A lock for hand tools is a tube of 150 bore with a lid at each end, and this part holds a lid shut from inside when the lid's knob is tightened. It is welded to the lid's central shaft, on a stub 10 across that begins 7.5 behind the tube's sealing face, and catches behind two opposite radial pins of 8, whose centres lie 8.5 behind that face and whose tips are 65 from the axis; turned clockwise from outside it must stop against them, even while the loosened knob lets it sink by 3.5, and a quarter turn back must free it. A hard hand on the knob pulls it outward with 1.7 kN, a tray begins 36 behind the face, the tube holds dry gas with solvent vapour or is pumped to 0.1 mbar, and 120 are needed a year.

Two pins have to be caught, and found by feel. A bar of 144 reaches 7 over each pin tip, and its corners, 73 from the axis, still turn in the 75 radius of the bore.

Each end has a step 5 deep, open to one long edge and walled at the other. The floor pulls on the pin, and the wall stops the turn. Sunk by 3.5, the wall still overlaps the pin by 1.5. The steps lie on opposite edges, so both pins stop the bar together. Their corner radius of 4.5 ends 0.5 short of the pin's tip, which therefore meets a straight wall.

The bar is 25 x 15. At the 10.2 hole, 850 N x 68.5 over 14.8 x 15²/6 gives 105 MPa, about half the yield of 304. That steel also stays bare in vacuum and solvent vapour. Flat bar is sawn, the steps are milled and the hole is drilled.

CAD program (CadQuery, mm):

```python
"""Locking bar. Undone, the knob jams against its screw and so turns the bar. The seat's pins stop that at the walls of its steps; the knob breaks free and draws the lid home.
The origin lies on the shaft's axis at the bar's back, 22.5 behind the tube's sealing face when the lid is shut; z points outward."""

import cadquery as cq

LID_PIN = (8, 23)
LOCKING_BAR = (25, 144, 15)
LOCKING_STEP = (12, 5)
LOCKING_STEP_R = 4.5


(width, length, height), (reach, depth) = LOCKING_BAR, LOCKING_STEP
bar = cq.Workplane("XY").box(width, length, height, centered=(True, True, False))
for side in (-1, 1):
    step = (
        cq.Workplane("XY", origin=(side * (width - LID_PIN[0] / 2), side * length / 2, height - depth))
        .rect(2 * width, 2 * reach)
        .extrude(depth)
        .edges("|Z")
        .fillet(LOCKING_STEP_R)
    )
    bar = bar.cut(step)
bar = bar.faces(">Z").workplane(origin=(0, 0, 0)).hole(10.2)

result = bar
```
